- An upright pin on which an oven door's frame turns, through up to 230°, many times a day.
- From top to bottom it passes, in either order, a fixed ear 9.53 thick and a moving arm 9.53 thick, both with 8 mm holes. Washers and play add 3 mm: 22.06 in all.
- Ear and arm lie 1.5 apart.
- Load: 1 kN sideways between ear and arm when the door is clamped.
- It drops in from above, must not work out in use, and must come out for service with hand tools.
- Indoor air, warm, no oiling.
- Two per oven, so 800 a year.

The holes allow a pin just under 8, so I turn it to 7.92 from C45 steel. That leaves 0.08 for free turning and the zinc plating.

Taken as a cantilever from the middle of the ear to the middle of the arm, the lever is 11 mm. The stress is 1,000 x 11 / 48.8 = 226 MPa, below the roughly 340 MPa yield of normalised C45. Plain mild steel would have almost nothing in hand.

A head, 12 across and 2.5 high, rests on the upper piece, so gravity keeps the pin in. At 22.06 below the head a groove, 0.8 wide with a 6 mm root, takes a DIN 6799 clip that pliers can remove. The groove lies outside the loaded length, so it doesn't weaken the pin. The shank runs 3 mm beyond the start of the groove to back up the clip, and a 0.5 chamfer leads it into the holes.

The model, in build123d:

```python
"""Hinge pin."""

from build123d import *

YOKE_T = 9.525
THRUST_GAP = 1.5  # counted twice: a washer under the arm fills one gap, the other is play
BAR_T = 9.53
PIN_D = 7.92
PIN_HEAD = 12
PIN_HEAD_H = 2.5
PIN_TAIL = 3
PIN_CHAMFER = 0.5
CLIP_D = 6
CLIP_GROOVE = 0.8
HINGE_GRIP = BAR_T + YOKE_T + 2 * THRUST_GAP
UP, DOWN = (Align.CENTER, Align.CENTER, Align.MIN), (Align.CENTER, Align.CENTER, Align.MAX)
CUT = Mode.SUBTRACT
grip = HINGE_GRIP

with BuildPart() as part:
    Cylinder(PIN_HEAD / 2, PIN_HEAD_H, align=UP)
    Cylinder(PIN_D / 2, grip + PIN_TAIL, align=DOWN)
    rims = part.edges().filter_by(GeomType.CIRCLE).sort_by(Axis.Z)
    chamfer([rims[0], rims[-1]], PIN_CHAMFER)
    with BuildSketch(Plane.XY.offset(-grip)):  # groove for the clip
        Circle(PIN_D)
        Circle(CLIP_D / 2, mode=CUT)
    extrude(amount=-CLIP_GROOVE, mode=CUT)

result = part.part
```
